This plate closes the tensioning end of an enclosed linear axis. Mechanics must remove it to reach the belt's tension screws while the axis stays bolted down by its base.

Datum: the body's end face, its base and its centre line.
- Body: 100 wide, 95 high, top edges bevelled 4 mm.
- A solid aluminium bridge stands 9.5 mm out from the end face, from 42 left to 42 right and from 8 to 62 high, corners R7. It carries the belt's pull and may be tapped.
- A steel sealing strip, 58 wide, lies at height 94.5 and ends on this plate, under a clamp 68 × 10 mm with two M3 screws 40 apart, 5 mm out from the end face.
- Loads: knocks and handling only.
- Indoors, with chips and dust; people handle this end.
- Yearly need: 200.

Since the bridge carries the belt, this is only a cover, and it can be one piece with a plain outer face. I mill it from 12 mm of 6061-T6 in the body's outline.

A pocket 9.8 mm deep goes over the bridge and leaves a 2.2 mm wall. The extra 0.3 mm lets the plate close on the body, not on the bridge.

Screws through the face would show, and screws from below can't be reached. Two M4 go down from the top edge into the bridge and pull the pocket's roof onto it. Their heads are sunk 5.5 mm, so the strip's end and its clamp lie flat over them. Lift those, take out the two M4, and the plate is free.

A seat 0.5 mm deep and 68.4 wide brings the top to the strip's level, with two M3 threads for the clamp.

The part in build123d (millimetres):

```python
"""End plate. Its inner face is x = 0."""

from build123d import *

WIDTH, HEIGHT, TOP_BEVEL = 100, 95, 4
SIDE = WIDTH / 2
END_PLATE_T = 12
RECESS_Z = 94.5
BRIDGE_Y = 42
BRIDGE_Z = (8, 62)
BRIDGE_T = 9.5
BRIDGE_PLAY = 0.15
BRIDGE_ROOM_L, BRIDGE_ROOM_R = BRIDGE_T + 0.3, 6.5
END_SCREWS = [(-5.5, y) for y in (-10, 10)]
END_HEAD_SUNK = 5.5
STRIP_CLAMP_L = 68
STRIP_CLAMP_W = 10
STRIP_SCREW_Y = 20  # flush screws
PITCH = {3: 0.5, 4: 0.7, 5: 0.8, 6: 1}
CLEAR = {3: 3.4, 4: 4.5, 5: 5.5, 6: 6.6}
CBORE = {3: 6.5, 4: 8, 5: 9.5, 6: 11}
BELOW = (Align.CENTER, Align.CENTER, Align.MAX)


def outline(points):
    """A face inside the corners (x, y) or (x, y, radius)."""
    with BuildSketch() as sketch:
        with BuildLine():
            FilletPolyline(*[p[:2] for p in points], radius=[p[2] if len(p) > 2 else 0 for p in points], close=True)
        make_face()
    face = sketch.face()
    return face if face.normal_at().Z > 0 else -face


def mirrored(half):
    return half + [(-p[0], *p[1:]) for p in reversed(half)]


def oblong(x0, x1, y0, y1, r=0):
    return [(x0, y0, r), (x1, y0, r), (x1, y1, r), (x0, y1, r)]


def brick(x, y, z, mode=Mode.ADD):
    """A box between the limits x, y and z."""
    with Locations((min(x), min(y), min(z))):
        Box(abs(x[1] - x[0]), abs(y[1] - y[0]), abs(z[1] - z[0]), align=Align.MIN, mode=mode)


def drilled(d, depth):
    Cylinder(d / 2, depth, align=BELOW, mode=Mode.SUBTRACT)


def core_depth(size, depth):
    return depth + 2.5 * PITCH[size]


def tapped(size, depth):
    """A blind thread, with the tap drill's hole under it."""
    drilled(size, depth)
    drilled(size - PITCH[size], core_depth(size, depth))


def body_face(bevel):
    return mirrored([(SIDE, 0), (SIDE, HEIGHT - bevel), (SIDE - bevel, HEIGHT)])


CLAMP_SEAT_Y = STRIP_CLAMP_L / 2 + 0.2
STRIP_SCREW_DEPTH = 8.5
BRIDGE_ROOM = oblong(-BRIDGE_Y - BRIDGE_PLAY, BRIDGE_Y + BRIDGE_PLAY, BRIDGE_Z[0] - 2 * BRIDGE_PLAY, BRIDGE_Z[1], BRIDGE_ROOM_R)

with BuildPart() as plate:
    extrude(Plane.YZ * outline(body_face(TOP_BEVEL)), -END_PLATE_T)
    brick((-END_PLATE_T, 0), (-CLAMP_SEAT_Y, CLAMP_SEAT_Y), (RECESS_Z, HEIGHT), Mode.SUBTRACT)
    extrude(Plane.YZ * outline(BRIDGE_ROOM), -BRIDGE_ROOM_L, mode=Mode.SUBTRACT)
    with Locations(*[(x, y, RECESS_Z) for x, y in END_SCREWS]):
        CounterBoreHole(CLEAR[4] / 2, CBORE[4] / 2, END_HEAD_SUNK, RECESS_Z - BRIDGE_Z[1] + 1)
    with Locations(*[(-STRIP_CLAMP_W / 2, s * STRIP_SCREW_Y, RECESS_Z) for s in (-1, 1)]):
        tapped(3, STRIP_SCREW_DEPTH)

result = plate.part
```
